Catches drips under two syringes and three small pumps in an instrument's wet compartment.
- Datum: the corner where the left partition meets the rear face of the pump panel, at floor level; x right, y rearward (mm).
- Free floor: x 0 to 182.8, where another tray begins, and y 0 to 77, where the removable rear cover stands.
- Syringe rods come down to z = 16 at x = 30 and 82, y = 23. Two drip tubes end at the same height.
- Pumps hang above x = 141.
- Must hold at least 100 mL of sulphuric acid, alkali, oxalate or permanganate solution.
- It stands loose and slides out rearward for emptying once the cover is off.
- Made 100 times a year.

The syringe rods limit the height, so the tray is shallow and fills the floor instead: 178 × 70 mm and 15 mm high. It passes 1 mm under the rods and leaves a few millimetres to the partition and the next tray. At about 173 × 65 × 13 mm inside, it holds some 140 mL.

Polypropylene resists the dilute reagents. I vacuum-form the tray from 3 mm sheet, which gives a seamless tub from one simple mould; a welded tray would have joints at the very corners where liquid stands. Forming stretches about 123 cm² of sheet over 180 cm² of tray, so the walls come out at about 2 mm.

Forming asks for 3° of draft and rounded corners. The bottom edge has a 6 mm outside radius, which keeps the sheet from thinning there and makes the tray easy to wipe. The rim is trimmed plain, with no lip, because a lip would take width from the tub.

The part in CadQuery (millimetres):

```python
"""Pump tray. Lies under the pump heads, syringes and valves.

The origin is the middle of its underside, which stands at x = 91.8, y = 36 from the brief's datum.
"""

import math
import cadquery as cq

PUMP_TRAY_SIZE = (178, 70, 15)
TRAY_WALL = 2
TRAY_DRAFT = 3


def tub(size, inset):
    """The outside of a vacuum-formed tray, or with inset its inside."""
    length, width, height = size
    lean = (height - inset) * math.tan(math.radians(TRAY_DRAFT))
    floor = (
        cq.Sketch()
        .rect(length - 2 * (inset + lean), width - 2 * (inset + lean))
        .vertices()
        .fillet(12 - inset - lean)
        .reset()
    )
    return (
        cq.Workplane("XY", origin=(0, 0, inset))
        .placeSketch(floor)
        .extrude(height - inset, taper=-TRAY_DRAFT)
        .faces("<Z")
        .edges()
        .fillet(6 - inset)
    )


size = PUMP_TRAY_SIZE

result = tub(size, 0).cut(tub(size, TRAY_WALL))
```
